An outrunner motor for a drone propeller needs its fixed part, which carries the stator and the shaft's bearings. Heights are from the mounting plate's face.

- Mounting: four M3 screws on a 19 mm circle, 90 degrees apart, come through the plate and reach 3 mm beyond it.
- Bearings: two, 4 x 9 x 4 mm, at heights 3 to 7 and 11 to 15. The shaft enters from the far end.
- Stator: stack from height 7 to 14, bore 12 mm with a flat 5.5 mm from the axis, bonded on.
- Coils hang down to height 5.1, and a spinning rim of 34 mm diameter to height 6.
- Loads: 18 N along the shaft toward the plate, and 0.26 N m of torque.
- The motor runs wet, at up to 22,000 rpm.
- Quantity: 1,200 a year.

Both bearing seats must share one axis, so this is a turned part in 6061, milled afterwards. The seats are 8.99 mm for a light press. Between them a 7.6 mm bore leaves a shoulder that touches only the outer rings, and it carries the 18 N from the far bearing.

The tube is 11.96 mm outside, which leaves 0.04 mm for the bond. A milled flat lines up the stator. There the wall over the bearing is thinnest, at 0.97 mm. A 14 mm step holds the stack at height 7.

The foot is 4 mm thick: it takes the screws' full 3 mm and stays 1.1 mm under the coils. It needs metal only at the screws, so I mill it to a cross 26 mm over the arms, each 6.5 mm wide. Water and air pass between them.

CAD program (OpenSCAD, mm):

```openscad
// Motor base.

$fn = 96;

BEARING_PRESS = 0.01;
BOND = 0.04;  // play of bonded round seats
MOTOR_BOLTS = 19;
FOOT_T = 4;
FOOT_ARM_W = 6.5;
FOOT_D = 26;
FOOT_HUB_D = 16;
STATOR_BORE = 12;
STATOR_Z = 7;
STATOR_SEAT_D = 14;
STATOR_FLAT = 5.5;
BEARING_D = 9;
BEARING_W = 4;
BEARING_SHOULDER_D = 7.6;
TUBE_END = 15;
BEARING_Z = [3, TUBE_END - BEARING_W];
eps = 0.01;

module rounded_rectangle(size, r) {
    offset(r = r)
        square([size.x - 2 * r, size.y - 2 * r], center = true);
}

module motor_foot_plan() {
    fillet = 2.2;
    offset(r = -fillet) offset(delta = fillet) {
        circle(d = FOOT_HUB_D);
        for (turn = [0, 90])
            rotate(turn) rounded_rectangle([FOOT_D, FOOT_ARM_W], 2.5);
    }
}

module motor_base_profile() {
    seat = (BEARING_D - BEARING_PRESS) / 2;
    tube = STATOR_BORE / 2 - BOND / 2;
    shoulder = BEARING_SHOULDER_D / 2;
    lead = 0.3;
    outside = [
        [FOOT_D / 2 + 0.5, 0],
        [FOOT_D / 2 + 0.5, FOOT_T],
        [STATOR_SEAT_D / 2, FOOT_T],
        [STATOR_SEAT_D / 2, STATOR_Z],
        [tube, STATOR_Z],
        [tube, TUBE_END - lead],
        [tube - lead, TUBE_END]
    ];
    inside = [
        [seat + lead, TUBE_END],
        [seat, TUBE_END - lead],
        [seat, BEARING_Z[1]],
        [shoulder, BEARING_Z[1]],
        [shoulder, BEARING_Z[0] + BEARING_W],
        [seat, BEARING_Z[0] + BEARING_W],
        [seat, lead],
        [seat + lead, 0]
    ];
    polygon(concat(outside, inside));
}

difference() {
    intersection() {
        rotate_extrude() motor_base_profile();
        translate([0, 0, -eps])
            linear_extrude(TUBE_END + 2 * eps) motor_foot_plan();
    }
    translate([STATOR_FLAT - BOND, -STATOR_BORE / 2, STATOR_Z])
        cube([STATOR_BORE, STATOR_BORE, TUBE_END]);
    for (turn = [0 : 90 : 270])
        rotate(turn) translate([MOTOR_BOLTS / 2, 0, -eps])
            cylinder(r = 1.5, h = TUBE_END + 2 * eps);  // M3
}
```
